Each end of a 6.5 m welded box beam, the bridge of a gantry machine, rests on a carriage. Design the foot under the beam's end that joins the two. Origin, in plan: midway between the carriage's two rails and halfway along its length, x outward along the beam, y to the rear.

- Carriage seat: flat, 24 mm thick, from x = -640 to 530 and y = -730 to 300.
- It has M20 threads at x = -560, -430, -100 and 180, in rows at y = -690 and y = 255. Two 16 mm dowels stand at x = 40 in the same rows.
- Beam walls: front face at y = -650, rear face at y = 150, end face at x = 260.
- Loads: 40 kN down; 33 kN along y in an end-stop crash, acting about 1 m above the seat.
- The beam must come back to the same place after transport.
- The part moves with the bridge, so its mass counts. 24 a year.

A crash tips the beam with 33 kNm. Over the 945 mm between the bolt rows that is 35 kN, or about 9 kN on each of four bolts. The rear row stands 105 mm outside the beam's wall, so the plate bends there: 9,000 x 105 / (225 x 24² / 6) = 44 MPa.

It is S235, flame-cut from 30 mm plate and welded under the beam. Its seat is then roughed, stress-relieved and finish-milled to 24 mm, since welding would leave it bowed. The outline, 900 x 1,030 mm, ends flush with the beam's end face and reaches past both walls, so that all eight bolts can be turned from outside.

The 22 mm bolt holes have play. Position comes from the two dowel holes, which are reamed together with the carriage seat. A window of 600 x 480 mm between the beam's walls saves about 53 kg.

The model, in build123d:

```python
"""Beam foot."""

from build123d import *

def grid(xs, ys):
    return [(x, y) for x in xs for y in ys]


CLEAR = {3: 3.4, 4: 4.5, 5: 5.5, 6: 6.6, 8: 9, 10: 11, 12: 13.5, 16: 17.5, 20: 22, 24: 26}  # ISO 273 medium
PLATE = 10
SEAT_STOCK = 6
PAD_T, SEAT_T, BED_T, LEDGE_T = [stock - SEAT_STOCK for stock in (25, 30, 35, 55)]
WALL_X = 2990
MID = 4000
SEAT_IN, SEAT_FRONT, SEAT_BACK = -640, -730, 300
BEAM_BOLTS = grid((-560, -430, -100, 180), (SEAT_FRONT + 40, SEAT_BACK - 45))
BEAM_DOWELS = [(40, SEAT_FRONT + 40), (40, SEAT_BACK - 45)]
BEAM_L = 6480
BEAM_FRONT = 3450
BEAM_BACK = 4150
BEAM_Y = (BEAM_BACK + BEAM_FRONT) / 2


def span(x0, x1, y0, y1, mode=Mode.ADD):
    with Locations(((x0 + x1) / 2, (y0 + y1) / 2)):
        Rectangle(abs(x1 - x0), abs(y1 - y0), mode=mode)


def holes(points, d):
    with Locations(*points):
        Circle(d / 2, mode=Mode.SUBTRACT)


def windows(points, w, h, r):
    with Locations(*points):
        RectangleRounded(w, h, r, mode=Mode.SUBTRACT)


with BuildPart() as foot:
    with BuildSketch():
        span(SEAT_IN, BEAM_L / 2 + PLATE - WALL_X, SEAT_FRONT, SEAT_BACK)
        holes(BEAM_BOLTS, CLEAR[20])
        holes(BEAM_DOWELS, 16)
        windows([(-190, BEAM_Y - MID)], 600, 480, 100)
    extrude(amount=SEAT_T / 2, both=True)

result = foot.part
```
